This pinion drives the output wheel of a steering servo and carries 0.95 N m whenever the steering jams, turning at up to 360 rpm in grease on a fixed, hardened 2 mm pin. From its lower end, which rests on a shim, the output wheel spans 0.1 to 4.7 mm at 10.8 mm centres, with 42 teeth of module 0.4, 20°, shifted −0.45, for a 3.5:1 ratio; the wheel that drives the pinion lies from 5.0 to 7.4 mm, with a 12-tooth hole of module 0.4, shifted +0.45, drilled to 4.65 mm and 5.33 mm over the tips. A fixed bush stands at 7.6 mm, and 3,000 pinions are needed a year.

A jam puts 0.95 / 0.0024 = 396 N on the teeth, friction included, so the pinion is 16MnCr5, hobbed and case-hardened. It has 12 teeth; the +0.45 shift avoids undercut and thickens the roots.

The teeth run the full 7.4 mm. Over the last 2.4 mm they are turned down from 5.96 to 5.35 mm and become the key for the driving wheel. They press in 0.02 mm tight on the tips, with compound on the flanks. A hob needs room to run out, so pinion and wheel could not be cut side by side from one piece. The turned-down end has a 0.3 mm lead-in and stays soft.

The bore is reamed to 2.03 mm, because the press closes it slightly under the wheel and it must still turn on the pin. That leaves 1.06 mm of steel under the tooth roots. The length leaves 0.2 mm of end play below the bush.

The part in build123d (millimetres):

```python
"""Third pinion, drawn upside down: z = 0 is its upper end, in the driving wheel, and z = 7.4 the lower end, on the shim."""

import math
from collections import namedtuple
from build123d import *

LEAD_IN = 0.3
DECK = 22.8
Stage = namedtuple("Stage", "module pinion wheel thinning")
Gear = namedtuple("Gear", "module teeth shift thinning")
STAGE_4 = Stage(0.4, 12, 42, 0.01)
SHIFT = 0.45  # pinions are shifted out and wheels in
GEAR_BORE = 2.03  # still runs free where the wheel's press closes it; reamed, and plugged against the carbon, in place of honing
SHIM_T = 0.2
PINION_1_L = 2.8
WHEEL_3_T, TRAIN_TOP = 2.4, 33.4
LARGE_STUB = (5.35, 4.65)
GEAR_1_Z = DECK + SHIM_T
GEAR_3_Z = GEAR_1_Z + PINION_1_L + SHIM_T


def polar(radius, angle):
    return radius * math.cos(angle), radius * math.sin(angle)


def half_section(*points):
    """The (radius, z) outline of a round piece."""
    with BuildSketch(Plane.XZ) as section:
        with BuildLine():
            Polyline(*points, close=True)
        make_face()
    return section.sketch


def rims(shape, z, radius):
    """The circular edges of that radius at that height."""
    return [e for e in shape.edges().filter_by(GeomType.CIRCLE) if abs(e.radius - radius) < 1e-4 and abs(e.center().Z - z) < 1e-4]


def tip_d(gear):
    return gear.module * (gear.teeth + 2 + 2 * gear.shift)


def root_d(gear):
    return gear.module * (gear.teeth - 2.5 + 2 * gear.shift)


def pinion_of(stage):
    return Gear(stage.module, stage.pinion, SHIFT, stage.thinning)


def involute_teeth(gear, outside=None):
    """Spur teeth of 20 degrees with round roots, the first on +x; outside tops them."""
    module, teeth, shift, thinning = gear
    pressure, pitch = math.radians(20), 2 * math.pi / teeth
    base = module * teeth / 2 * math.cos(pressure)
    root, tip = root_d(gear) / 2, (outside or tip_d(gear)) / 2
    thickness = module * (math.pi / 2 + 2 * shift * math.tan(pressure)) - thinning

    def half_angle(radius):
        roll = math.acos(base / radius)
        return thickness / (module * teeth) + math.tan(pressure) - pressure - math.tan(roll) + roll

    start = max(base, root + 0.3 * module)
    radii = [start + (tip - start) * f for f in (0, 0.12, 0.35, 0.65, 1)]
    edges = []
    for k in range(teeth):
        rising, falling = ([polar(r, k * pitch + side * half_angle(r)) for r in radii] for side in (-1, 1))
        edges += [Edge.make_spline([Vector(p) for p in rising]),
                  Edge.make_three_point_arc(rising[-1], polar(tip, k * pitch), falling[-1]),
                  Edge.make_spline([Vector(p) for p in reversed(falling)]),
                  Edge.make_three_point_arc(falling[0], polar(root, (k + 0.5) * pitch), polar(start, (k + 1) * pitch - half_angle(start)))]
    return Sketch([Face(Wire(edges))])


def stub_pinion(stage, length, stub, stub_l):
    """Its lowest teeth are turned down, behind a lead-in, to key into a wheel."""
    r, outside = stub[0] / 2, tip_d(pinion_of(stage))
    with BuildPart() as gear:
        extrude(involute_teeth(pinion_of(stage)), length)
        revolve(half_section((r - LEAD_IN, 0), (outside, 0), (outside, stub_l), (r, stub_l), (r, LEAD_IN)), Axis.Z, mode=Mode.SUBTRACT)
    return gear.part


length = TRAIN_TOP - GEAR_3_Z
with BuildPart() as gear:
    add(stub_pinion(STAGE_4, length, LARGE_STUB, WHEEL_3_T))
    Hole(GEAR_BORE / 2)
    chamfer(rims(gear, length, GEAR_BORE / 2), LEAD_IN)

result = gear.part
```
